- Fixed axle across a pool cleaner; two rollers turn on it.
- Datum: the middle of its length.
- A support with a 12.15 mm bore, 10 mm wide, holds it at 0.
- End sockets, 12.14 mm at the bottom, hold it from 204 to 215 mm each way, and their floors are at 215 mm.
- An M3 screw enters each end by 6.5 mm and ties the socket to it.
- Roller bushes, bored 12.36 mm, bear at 13.5 and 168 mm each way.
- Each roller's track pulls with up to 400 N at 185.5 mm.
- The rollers run at 47 rpm on water alone, in chlorinated water.
- The axle slides in lengthwise through the support; the rollers and then the sockets are pushed on over its ends.
- 8,000 a year.

The bores settle the diameter at 12 mm, so the question is whether that is enough. The 400 N track pull reaches the axle as 445 N at the outer bush. Between middle support and end socket that bends it with 14.7 N m, or 87 MPa (14,700 / 170), and deflects it about 0.25 mm. Stainless 316 takes this easily and stands chlorinated water.

Plastic bushes on water want a smooth surface. Bright bar already has it, so the outside is left as bought and only the ends are worked.

The bar is sawn, then faced to 430 mm so that it meets both socket floors. A 0.8 mm chamfer at each end leads it through the support and into the sockets. Each end is tapped M3 to 9 mm, which leaves room beyond the screw's 6.5 mm. With no shoulders or grooves, it goes in from either side.

The part in CadQuery (millimetres):

```python
"""Axle."""

import math
import cadquery as cq

AXLE_D, AXLE_X, AXLE_CHAMFER, AXLE_TAP = 12, 215, 0.8, 9


def tapped(d, core, mouth, depth, drilled):
    """A tapped blind hole from z = mouth, downward if depth is negative: thread, tap drill and drill point."""
    way = math.copysign(1, depth)
    return (
        cq.Workplane("XZ")
        .polyline([
            (0, mouth),
            (d / 2, mouth),
            (d / 2, mouth + depth),
            (core / 2, mouth + depth),
            (core / 2, mouth + way * drilled),
            (0, mouth + way * (drilled + 0.3 * core)),
        ])
        .close()
        .revolve(360, (0, 0), (0, 1))
    )


axle = cq.Workplane("XY").cylinder(2 * AXLE_X, AXLE_D / 2).edges("%CIRCLE").chamfer(AXLE_CHAMFER)
for s in (1, -1):
    axle = axle.cut(tapped(3, 2.5, s * AXLE_X, -s * AXLE_TAP, AXLE_TAP + 2))

result = axle
```
